A drone's thin canopy is screwed down only at its ends, and this part keeps the middle of each long side from bowing outward in rotor wash or when it is handled. Take z = 0 at the underside of the 2 mm body plate and y outward from the aircraft's middle: the plate's edge is at y = 132, the canopy's wall is 1.3 mm thick and leans inward by 3° as it rises, with its outer face at y = 136 at the rim, and its rim ends at z = -3, while M3 pillars on top of the plate can take screws from below at x = ±32, y = 120. The canopy is lowered from above after this part is fitted; 300 are needed a year, for outdoor use with daily rinsing.

The rim has to drop in from above and then be held from outside, so the part is a ledge with an upright outer wall. The plate's own edge closes the inner side.

The wall stands 0.4 mm off the canopy at the rim and overlaps it by 8 mm; as the canopy leans inward, the gap grows to 0.8 mm at the wall's top. It thins from 3 mm at the foot to 2 mm at the top. The ledge lies 0.5 mm below the rim, so the canopy never rests on it. The strip is 150 mm long, enough to steady the middle of the side, and its ends slope.

An 84 mm wide foot, 6 mm thick, reaches in under the plate to both pillars. Two 3.4 mm holes let the pillars' own screws hold it, so no new holes are needed in the plate.

At 300 a year I print it in PA12 powder and dye it. That needs no mould, and nylon bends rather than cracks when the canopy is pushed in crooked.

CAD program (build123d, mm):

```python
"""Edge strip. A channel under the plate's side that takes the canopy's rim.

Here z is measured from the ground: the plate's underside, z = 0 in the brief, is at z = 488.
"""

import math
from build123d import *

CLEAR = {3: 3.4, 4: 4.5, 5: 5.5}
PLATE = 2
DECK_Z = 490
UNDER_Z = DECK_Z - PLATE
LOWER_Y = 132
STANDOFF_X = 32
STANDOFF_Y = 120
STRIP_HALF, STRIP_Z, STRIP_H = 75, 482, 11
CANOPY_Z = 485
CANOPY_Y = 136
CANOPY_WALL = 1.3


def sin(angle):
    return math.sin(math.radians(angle))


def tan(angle):
    return math.tan(math.radians(angle))


X, Y, Z = Vector(1, 0, 0), Vector(0, 1, 0), Vector(0, 0, 1)
ADD, CUT, KEEP = Mode.ADD, Mode.SUBTRACT, Mode.INTERSECT


def outline(points):
    """A face through corners (x, y) or (x, y, radius)."""
    edges, ends = [], []
    for before, (x, y, *r), after in zip([points[-1], *points], points, [*points[1:], points[0]]):
        here = Vector(x, y)
        back, on = (Vector(*before[:2]) - here).normalized(), (Vector(*after[:2]) - here).normalized()
        half = back.get_angle(on) / 2
        run = r[0] / tan(half) if r else 0
        middle = here + (back + on).normalized() * (r[0] / sin(half) - r[0]) if run else None
        ends.append((here + back * run, middle, here + on * run))
    for (a, middle, b), (c, _, _) in zip(ends, ends[1:] + ends[:1]):
        if middle is not None:
            edges.append(Edge.make_three_point_arc(a, middle, b))
        if (c - b).length > 1e-6:
            edges.append(Edge.make_line(b, c))
    face = Face(Wire(edges))
    return face if face.normal_at().Z > 0 else -face


def box(x0, x1, y0, y1, r=0):
    return [(x0, y0, r), (x1, y0, r), (x1, y1, r), (x0, y1, r)]


def prism(points, start, end, plane=Plane.XY, mode=ADD):
    """Extrudes an outline from start to end along the plane's normal."""
    extrude(plane.offset(start) * outline(points), amount=end - start, dir=plane.z_dir, mode=mode)


def rod(at, way, d, length, mode=ADD):
    add(Solid.make_cylinder(d / 2, length, Plane(at, z_dir=way)), mode=mode)


def bore(at, way, d, depth, lead_in=0):
    rod(at, way, d, depth, CUT)
    if lead_in:
        add(Solid.make_cone(d / 2 + lead_in, d / 2, lead_in, Plane(at, z_dir=way)), mode=CUT)


SIDE_VIEW = Plane((0, 0, 0), x_dir=X, z_dir=-Y)  # outlines in x and z; the normal is -y
END_VIEW = Plane.YZ  # outlines in y and z

with BuildPart() as strip:
    rim, inner, top = CANOPY_Y + 0.4, CANOPY_Y - CANOPY_WALL - 1, STRIP_Z + STRIP_H
    prism([(inner, STRIP_Z), (rim + 3, STRIP_Z, 2), (rim + 2, top, 1), (rim, top), (rim, CANOPY_Z - 0.5), (inner, CANOPY_Z - 0.5)], -STRIP_HALF, STRIP_HALF, END_VIEW)
    prism([(-STRIP_HALF, STRIP_Z - 1), (STRIP_HALF, STRIP_Z - 1), (STRIP_HALF - 3, top + 0.5, 5), (3 - STRIP_HALF, top + 0.5, 5)], -rim - 5, 0, SIDE_VIEW, KEEP)
    prism(box(-STANDOFF_X - 10, STANDOFF_X + 10, STANDOFF_Y - 7, inner + 0.5, 0), STRIP_Z, CANOPY_Z - 0.5)
    prism(box(-STANDOFF_X - 10, STANDOFF_X + 10, STANDOFF_Y - 7, LOWER_Y, 0), CANOPY_Z - 0.5, UNDER_Z)
    for x in (STANDOFF_X, -STANDOFF_X):
        bore((x, STANDOFF_Y, STRIP_Z), Z, CLEAR[3], 10)

result = strip.part
```
